A hand pump's plunger needs a barrel that screws into the jack's valve base. Heights are from the seat at the bottom of the base's port.

On the seat lies a copper ring, 10.2 by 14 mm and 1 mm thick, which must seal. The port is tapped M16 x 1.5 down to 2.5 mm above the seat, is a plain 14.5 mm bore below that, and opens at a flat face 21 mm up. The plunger is ground to 8.96 mm. Its tip moves between 1.5 and 24.5 mm, and at the bottom of the stroke the underside of its 16 mm head is 38.5 mm up. The barrel should stop it there.

Oil reaches 80 MPa and must not escape along the plunger over thousands of strokes. The barrel is tightened with an ordinary spanner. We need 100,000 a year.

Turning from 17 mm hexagon bar leaves the spanner flats ready made. The steel is 42CrMo4, hardened, with the 9 mm bore ground afterwards for the plunger, then blackened.

The foot presses on the copper ring. The hexagon stays 0.5 mm above the base's face, so all the tightening force goes into the seal. A relief under the hexagon lets the thread run out.

A groove from 29 to 33.2 mm up holds a 9 x 2 O-ring, with a 1.4 mm PTFE back-up ring above it to stop 80 MPa pushing the rubber into the gap. The plunger's tip never rises past 24.5 mm, so it stays below the seal.

At the groove 2.4 mm of wall remains under the flats, and the hoop stress is about 250 MPa. The top ends at 38.5 mm, where it meets the plunger's head.

The part in OpenSCAD (millimetres):

```openscad
// Pump barrel. z = 0 lies 3 mm below the seat in the base's port.

$fn = 96;
eps = 0.01;

DECK = 24;
PUMP_Z = 61;
PLUNGER_D = 9;
PLUNGER_HEAD = 16;
PUMP_FALL = 11.5;
BARREL_SEAT = 3;
BARREL_AF = 17;
BARREL_THREAD = 16;
BARREL_TOP = PUMP_Z - PUMP_FALL - PLUNGER_HEAD / 2;

BARREL_FOOT = BARREL_SEAT + 1;
BARREL_HEX = DECK + 0.5;
BARREL_SPIGOT = [
    [7, BARREL_FOOT],
    [7, BARREL_FOOT + 2.5],
    [BARREL_THREAD / 2, BARREL_FOOT + 3.5]
];
BARREL_RELIEF = [7, BARREL_HEX - 3, BARREL_HEX];  // radius, from, to
BARREL_GROOVE = [6.1, 32, 36.2];  // radius, from, to: for an O-ring 9 x 2 and its back-up ring

module spigot() {
    floor_r = BARREL_RELIEF[0];
    start = BARREL_RELIEF[1];
    end = BARREL_RELIEF[2] + eps;

    rotate_extrude()
        polygon(concat(
            [[0, BARREL_FOOT]],
            BARREL_SPIGOT,
            [
                [BARREL_THREAD / 2, start],
                [floor_r, start],
                [floor_r, end],
                [0, end]
            ]
        ));
}

module groove() {
    translate([0, 0, BARREL_GROOVE[1]])
        cylinder(r = BARREL_GROOVE[0], h = BARREL_GROOVE[2] - BARREL_GROOVE[1]);
}

module barrel() {
    difference() {
        union() {
            translate([0, 0, BARREL_HEX])
                cylinder(d = BARREL_AF / cos(30), h = BARREL_TOP - BARREL_HEX, $fn = 6);
            spigot();
        }
        translate([0, 0, BARREL_FOOT - eps])
            cylinder(d = PLUNGER_D, h = BARREL_TOP - BARREL_FOOT + 2 * eps);
        groove();
    }
}

barrel();
```
